- Closes a robot's hip from below and holds the lower end of a servo that stands endwise in it.
- Coordinates are from the leg's swing axis. Two M3-tapped posts end on the upper face at (-14.5, 28.5) and (36.5, 28.5).
- The servo's lower ear, 18.5 mm along x and 3 mm thick, passes down through this piece, centred at (22, 28.5). It must be kept from twisting.
- Round the ear, a foam pad of 22.5 x 15 mm pushes down with about 20 N, at most 35 N.
- The servo's lead comes out downward at x = 22, between y = 3 and 6.5, and must stay free. A cable tie needs somewhere to hold the leg's leads.
- The robot's lower deck lies 17.7 mm below the post ends, and the leg must drop 6 mm for removal.
- Left and right legs both use it: 1,200 a year.

The piece is a short beam between two posts with a slot in it. I cut it by laser from 4.5 mm acrylic; being flat, it fits left and right legs.

With 20 N at the slot, the bending moment is 20 x 36.5 x 14.5 / 51 = 208 N mm. The arm is 18.5 mm wide less the 3.4 mm slot, so the stress is about 4 MPa. That is low enough for acrylic under lasting load, and even 35 N gives only 7 MPa.

The slot is 18.7 x 3.2 mm at its end lands, 0.2 mm over the ear, with round reliefs in its corners. At the lead the plate starts only at about y = 20, which leaves the lead free. Towards the swing axis it widens to y = 12, and there a 3.4 mm hole takes the cable tie. With 4.5 mm of plate and low screw heads, about 11 mm stays free below for the 6 mm drop.

CAD program (build123d, mm):

```python
"""Hip base. Seats on the two posts, takes the second ear of the squeezed servo and backs its pad. Its third hole is free for a cable tie."""

from build123d import *

SHEET = 4.5
M3_CLEAR = 3.4
CASE_L = 40
SHAFT_FROM_END = 10
EAR_TOP, EAR_T = 29.5, 3
EAR_W = 18.5
HORN_FACE = 45.5
SLOT_PLAY = 0.2  # along and across the squeezed servo's ear
SLOT_L, SLOT_W = EAR_W + SLOT_PLAY, EAR_T + SLOT_PLAY
SLOT_LAND, SLOT_MIDDLE = 3, 3.4  # the ear bears on lands at the slot's ends; between them the slot is wider, for the pierce
SLOT_RELIEF = 0.5  # radius in the slot's corners
HIP_REACH = 22  # swing axis to lift axis
HORN_TO_EAR = HORN_FACE - EAR_TOP
HIP_OFFSET = HORN_TO_EAR + CASE_L - SHAFT_FROM_END  # each horn's face to the other servo's axis
SLOT_AT = HIP_OFFSET - HORN_TO_EAR - EAR_T / 2
HIP_POSTS = ((-14.5, SLOT_AT), (36.5, SLOT_AT))
HIP_HALF = 18
ARM_END, ARM_INNER, ARM_OUTER = 41.5, 20, 38.5
HIP_CORNER = 5
LOBE_CORNER = 9
POST_LOBE = ((-20, ARM_OUTER), (-20, 25), (-HIP_HALF, 22))  # the plate swells round the inner post
BASE_HEEL, BASE_HEEL_END, BASE_TAPER_END = 12, 10, 20
BASE_HOLE_AT = (-3, 19)


def hip_joinery():
    """The slot for the squeezed servo's ear, between the holes for the two posts. Its lands run out in round reliefs."""
    with BuildSketch() as sketch:
        with Locations((HIP_REACH, SLOT_AT)):
            Rectangle(SLOT_L, SLOT_W)
            RectangleRounded(SLOT_L - 2 * SLOT_LAND, SLOT_MIDDLE, SLOT_RELIEF)
            with GridLocations(SLOT_L, SLOT_W - 2 * SLOT_RELIEF, 2, 2):
                Circle(SLOT_RELIEF)
        with Locations(*HIP_POSTS):
            Circle(M3_CLEAR / 2)
    return sketch.sketch


with BuildPart() as plate:
    with BuildSketch() as outline:
        # The taper lies under the servos
        Polygon((-HIP_HALF, BASE_HEEL), (BASE_HEEL_END, BASE_HEEL), (BASE_TAPER_END, ARM_INNER), (ARM_END, ARM_INNER), (ARM_END, ARM_OUTER), *POST_LOBE, align=None)
        fillet(outline.vertices().sort_by_distance(POST_LOBE[0])[1:], HIP_CORNER)
        fillet(outline.vertices().sort_by_distance(POST_LOBE[0])[0], LOBE_CORNER)
        add(hip_joinery(), mode=Mode.SUBTRACT)
        with Locations(BASE_HOLE_AT):
            Circle(M3_CLEAR / 2, mode=Mode.SUBTRACT)
    extrude(amount=SHEET / 2, both=True)

result = plate.part
```
